A disc caliper has two flat jaws, each with an air cylinder on its outside, and needs a piece that holds them apart past the disc's rim. The disc is 6 mm thick. Each pad has a 3 mm lining and backs off 2 mm from the disc, with its carrier then flush with the jaw's inner face.

Take the pad's axis as datum. The disc's rim is 12 mm outward of it. The jaws are 75 mm wide and end 63.5 mm outward. Two M10 screws, at 51 mm outward and 22 mm to each side, clamp the stack to its mount; an M8 screw between them holds the caliper together beforehand. The cylinders press with up to 2,450 N each. The same piece also serves once as a spacer under a jaw. 120 a year.

The length follows from the disc: 6 mm plus, on each side, 3 mm of lining and 2 mm of gap makes 16 mm. Since the piece is only clamped, it is a block sawn from 75 x 25 mm flat bar and drilled, in 6061-T6 like a light caliper should be.

When the pads press, the jaws try to open and pivot on the block's outer edge. That edge lies 12.5 mm beyond the screws, so the three screws together take 2,450 x 63.5 / 12.5 = 12.4 kN, well within what two M10 and an M8 hold. A narrower block would shorten this heel and raise the screw load.

The inner face stands 38.5 mm from the pad's axis, 26.5 mm clear of the disc's rim. Two 11 mm holes and one 9 mm hole pass straight through, so the block has no thread and can be fitted either way up.

CAD program (CadQuery, mm):

```python
"""Brake bridge."""

import cadquery as cq

CLEAR = {4: 4.5, 5: 5.5, 6: 6.6, 8: 9, 10: 11, 12: 13.5, 16: 17.5}
DISC_T = 6
LINING_T = 3
PAD_GAP = 2
BRAKE_W = 75
BRAKE_BACK_X = 51
BRAKE_BACK_T = 25
BRAKE_SCREW_GAP = 44
JAW_GAP = PAD_GAP + LINING_T
BRIDGE_L = DISC_T + 2 * JAW_GAP

BRAKE_SCREWS = [(BRAKE_BACK_X, side * BRAKE_SCREW_GAP / 2) for side in (-1, 1)]
BRAKE_TIE_AT = (BRAKE_BACK_X, 0)
length = BRIDGE_L
through = CLEAR[8]

back = (
    cq.Workplane("XY")
    .pushPoints([BRAKE_TIE_AT])
    .rect(BRAKE_BACK_T, BRAKE_W)
    .extrude(length)
    .faces(">Z")
    .workplane(origin=(0, 0, length))
    .pushPoints(BRAKE_SCREWS)
    .hole(CLEAR[10])
    .faces(">Z")
    .workplane(origin=(0, 0, length))
    .pushPoints([BRAKE_TIE_AT])
    .hole(through)
)

result = back
```
